Two gripper fingers slide apart along x on this part, which sits on a 42 x 27.6 mm aluminium body. The datum is the centre of its underside. Each finger's foot is 9.98 mm wide, stands from z = 2.3 to 11, and with its end plates reaches from x = 0.2 to 30.8 over its travel. It rolls on 3 mm balls centred at y = ±4.8, z = 4.7, and one ball may bear 360 N. Below each foot a lever with a 3.95 mm ball end comes up through the part and swings 4.7 mm to each side of x = ±14. M3 socket-head bolts at (±18, ±9.7) hold the part down, with their heads below its top; 3 mm pins at (±12, 9), standing 2.5 mm proud, locate it. The room is 70 x 32 mm, the air is clean and dry, and 20,000 are made a year.

The ball load asks for hard raceways, so I take 420 stainless at 55 HRC. The shape is a straight channel, which mills well from flat bar; underside, raceways and pin seats are ground after hardening.

At 62 mm long it covers the feet at full opening with 0.2 mm to spare. The channel is 10.6 mm wide, 0.3 mm clear of each side of a foot, and its floor is 2 mm thick. Two windows of 13.6 x 5 mm let the levers through.

Each raceway is a gothic arch of 1.6 mm radius that touches the ball at 45 degrees, so the two rows together carry lift, down force and side load. A small relief along its root holds grease. With a height of 9.5 mm, the bolt heads sink 3.1 mm and still end above the raceways.

One pin has a 3.02 mm hole and the other a slot in line with it. The pair fixes position and angle without fighting over the pins' spacing.

The model, in CadQuery:

```python
"""Guide."""

import math
import cadquery as cq

MOUTH, SMALL_MOUTH = 0.3, 0.15  # lead-in chamfers of holes
REAM_STOCK, REAM_CLEAR = 0.2, 0.6  # a blind reamed hole is drilled so much smaller and deeper
PIVOT_X = 14
GUIDE_L, GUIDE_W, GUIDE_H = 62, 27.2, 9.5
GUIDE_END_R, GUIDE_CORNER_R, GUIDE_EDGE = 1, 0.6, 0.3
CHANNEL_W, CHANNEL_FLOOR, CHANNEL_R = 10.6, 2, 0.5
RACE_Y, RACE_Z = 4.8, 4.7  # centre of each row of balls: near the height of the levers' tips, and clear below the bolts' heads
BALL_D = 3
ARCH_R, CONTACT_ANGLE = 1.6, 45
RACE_RELIEF_D, RACE_RELIEF = 1.5, 0.15  # a groove along each arch's root holds grease and keeps the balls on the flanks
WINDOW_L, WINDOW_W = 13.6, 5  # the levers reach through the floor
BOLT_X = 18
BOLT_Y = 9.7
BOLTS = [(x, y) for x in (-BOLT_X, BOLT_X) for y in (-BOLT_Y, BOLT_Y)]
BOLT_HOLE_D = 3.4
BOLT_BORE_D = 6
BOLT_BORE_DEPTH = 3.1
DOWEL_X = 12
DOWEL_Y = 9
DOWEL_D = 3
DOWEL_HOLE_D, DOWEL_HOLE_DEPTH, DOWEL_SLOT_L = 3.02, 3, 1  # ground, with 0.015 of play: a hole locates the guide, and a slot in line with it clocks it


def race(side):
    """The room of one raceway: a gothic arch with its root outward, and the relief along the root."""
    angle, shift = math.radians(CONTACT_ANGLE), ARCH_R - BALL_D / 2  # each flank's centre lies beyond the ball's, opposite its contact
    back, across = shift * math.cos(angle), shift * math.sin(angle)
    centre = RACE_Y - back
    reach = math.sqrt(ARCH_R**2 - across**2)
    arch = (
        cq.Workplane("YZ")
        .moveTo(side * (centre - reach), RACE_Z)
        .threePointArc((side * centre, RACE_Z + ARCH_R - across), (side * (centre + reach), RACE_Z))
        .threePointArc((side * centre, RACE_Z - ARCH_R + across), (side * (centre - reach), RACE_Z))
        .close()
        .extrude(GUIDE_L / 2, both=True)
    )
    relief = (
        cq.Workplane("YZ")
        .moveTo(side * (RACE_Y + BALL_D / 2 + RACE_RELIEF - RACE_RELIEF_D / 2), RACE_Z)
        .circle(RACE_RELIEF_D / 2)
        .extrude(GUIDE_L / 2, both=True)
    )
    return arch.union(relief)


# Channel with a raceway along each wall
channel = (
    cq.Workplane()
    .box(GUIDE_L, CHANNEL_W, GUIDE_H, centered=(True, True, False))
    .edges("|X and <Z")
    .fillet(CHANNEL_R)
    .translate((0, 0, CHANNEL_FLOOR))
)
guide = (
    cq.Workplane()
    .box(GUIDE_L, GUIDE_W, GUIDE_H, centered=(True, True, False))
    .cut(channel)
    .faces("<Z or >Z")
    .edges("|X")
    .chamfer(GUIDE_EDGE)
)
for side in (-1, 1):
    guide = guide.cut(race(side))

# Rounded ends
guide = guide.intersect(
    cq.Workplane()
    .box(GUIDE_L, 2 * GUIDE_W, GUIDE_H, centered=(True, True, False))
    .edges("|Y")
    .fillet(GUIDE_END_R)
)
guide = guide.intersect(
    cq.Workplane()
    .box(GUIDE_L, GUIDE_W, GUIDE_H, centered=(True, True, False))
    .edges("|Z")
    .fillet(GUIDE_CORNER_R)
)

# Lever windows
guide = guide.cut(
    cq.Workplane()
    .pushPoints([(-PIVOT_X, 0), (PIVOT_X, 0)])
    .slot2D(WINDOW_L, WINDOW_W)
    .extrude(CHANNEL_FLOOR)
)

# Bolt holes
guide = (
    guide.copyWorkplane(cq.Workplane(origin=(0, 0, GUIDE_H)))
    .pushPoints(BOLTS)
    .cboreHole(BOLT_HOLE_D, BOLT_BORE_D, BOLT_BORE_DEPTH)
    .faces(">Z")
    .edges("%CIRCLE")
    .chamfer(SMALL_MOUTH)
)

# Hole and slot for the parallel pins
for width, depth, taper in (
    (DOWEL_HOLE_D + 2 * MOUTH, MOUTH, 45),
    (DOWEL_HOLE_D, DOWEL_HOLE_DEPTH, 0),
    (DOWEL_D - REAM_STOCK, DOWEL_HOLE_DEPTH + REAM_CLEAR, 0),
):
    guide = guide.cut(
        cq.Workplane()
        .moveTo(-DOWEL_X, DOWEL_Y)
        .circle(width / 2)
        .extrude(depth, taper=taper)
    )
    guide = guide.cut(
        cq.Workplane()
        .moveTo(DOWEL_X, DOWEL_Y)
        .slot2D(DOWEL_SLOT_L + width, width)
        .extrude(depth, taper=taper)
    )

result = guide
```
